The hydraulic valve block of a plate flipper needs a seat in the base frame, between the central spine and a side rail. Measure x from the machine's middle along the rail, y from the spine's centreline, z from the floor.

The spine's side is at y = 60 (z = 140 to 200), the rail's at y = 560 (z = 140 to 220). A cross member starts at x = 670. The block, 70 × 270 mm and about 20 kg with its valves, is centred on x = 550, y = 330, with its base at z = 181.5. Two M8 screws come down through it at y = 208 and 452. A hose clamp stands at x = 450, y = 160, with one M6 screw at y = 174. Nobody can reach underneath with a spanner. Grit falls in from above. One per machine, 40 a year.

With no access from below, the screws need threads in the tray itself. That settles the thickness: 9.5 mm of S355 gives the M8 screws a full diameter of thread, and no nuts are needed.

The tray is a flat laser-cut rectangle, 255 mm along the rail and 500 mm across. It fills the space between spine and rail, so both ends can be welded. At x = 655 it stops 15 mm short of the cross member. The 20 kg block hardly bends a plate of this section.

The two M8 holes and the M6 hole are tapped at the given places. A 60 mm hole at y = 505, just beyond the block's end, lets grit fall through. The corners are rounded by 5 mm.

CAD program (CadQuery, mm):

```python
"""Valve tray. x and y are measured as in the machine; z = 0 is the tray's underside, 172 mm above the floor."""

import cadquery as cq

T10 = 9.53
FRAME_TUBE = (120, 80, 12.5, 19)
SPINE_TUBE = (120, 60, 6, 9)
FRAME_Y = 680
RAIL_IN = FRAME_Y - FRAME_TUBE[0]
TRAY_FROM = SPINE_TUBE[0] / 2
TRAY_Y = (TRAY_FROM + RAIL_IN) / 2
VALVE_TRAY = (400, 655)
MANIFOLD_AT = (550, 330)
MANIFOLD_SCREWS = (-122, 122)
CLAMP_SCREW = 14
TRAY_CLAMP = (450, 160)  # the hose clamp's middle; its screw is CLAMP_SCREW farther from the spine

VALVE_TRAY_TAPS = [(MANIFOLD_AT[0], MANIFOLD_AT[1] + y) for y in MANIFOLD_SCREWS]
CLAMP_TAPS = [(TRAY_CLAMP[0], TRAY_CLAMP[1] + CLAMP_SCREW)]


def holes(points, diameter):
    return cq.Workplane("XY").pushPoints(points).circle(diameter / 2).extrude(T10)


def tray(ends, far, taps, drains):
    return (
        cq.Workplane("XY")
        .center((ends[0] + ends[1]) / 2, (TRAY_FROM + far) / 2)
        .rect(ends[1] - ends[0], far - TRAY_FROM)
        .extrude(T10)
        .edges("|Z")
        .fillet(5)
        .cut(holes(taps, 8))
        .cut(holes(drains, 60))  # grit falls through
    )


result = tray(VALVE_TRAY, RAIL_IN, VALVE_TRAY_TAPS, [(MANIFOLD_AT[0], TRAY_Y + 195)]).cut(holes(CLAMP_TAPS, 6))
```
